- Purpose: centres a loose spiked rim on a wheel while the glue sets, and stiffens the wheel afterwards.
- It is fixed on a 2.0 mm shaft and lies flat on a foil disc.
- That disc has a hub 2.8 mm across and six spokes, each a 16° wedge, which end in a closed band from 6.0 mm diameter outward.
- The rim lies on the same face of the disc, is 0.05 mm thick, and has a 6.7 mm bore. It should run true to the shaft within about 0.02 mm.
- The disc's windows must stay open, to save mass.
- Torque: up to 25 µN m through the whole wheel.
- Environment: dry room air. 20 pieces a year.

The rim needs something round to sit on, but a full disc would close the windows. A star touches the bore at six places and leaves the rest open.

It is laser-cut from 0.05 mm aluminium foil, as thick as the rim, so the wheel's outer face is flat. The tips lie on a 6.68 mm circle, 0.01 mm inside the rim's bore. The centre hole is 2.02 mm, another 0.01 mm. Together they let the rim run out of centre by 0.02 mm at most.

The hub is 2.8 mm across and the six arms are 16° wedges, the same as the disc's spokes beneath. Glued together, each spoke is 0.1 mm thick and, with thickness cubed, about eight times as stiff against bending as one foil. The arms' tips are 0.93 mm wide, so the rim finds an arc to rest on and not a point.

The model, in OpenSCAD:

```openscad
// Spoke star.

$fn = 96;

FOIL = 0.05;  // aluminium
KERF = 0.08;  // the laser's finest focus, and so the narrowest slot
CORNER_R = KERF / 2;  // inside corners of cut foil
GLUE_PLAY = 0.02;  // across a glued seat
RIM_BORE = 6.7;
DISC_D = 7.4;
HUB_D = 2.8;
SPOKES = 6;
SPOKE_ANGLE = 16;
SHAFT_D = 2.0;

function polar(r, degrees) = [r * cos(degrees), r * sin(degrees)];

d = RIM_BORE - GLUE_PLAY;
window_d = DISC_D;

half = 180 / SPOKES - SPOKE_ANGLE / 2;

module window() {
    offset(r = CORNER_R) offset(delta = -CORNER_R)
        intersection() {
            difference() {
                circle(d = window_d);
                circle(d = HUB_D);
            }
            polygon([[0, 0], polar(window_d, 90 - half), polar(window_d, 90 + half)]);
        }
}

linear_extrude(FOIL)
    difference() {
        circle(d = d);
        circle(d = SHAFT_D + GLUE_PLAY);
        for (i = [0 : SPOKES - 1])
            rotate(i * 360 / SPOKES) window();
    }
```
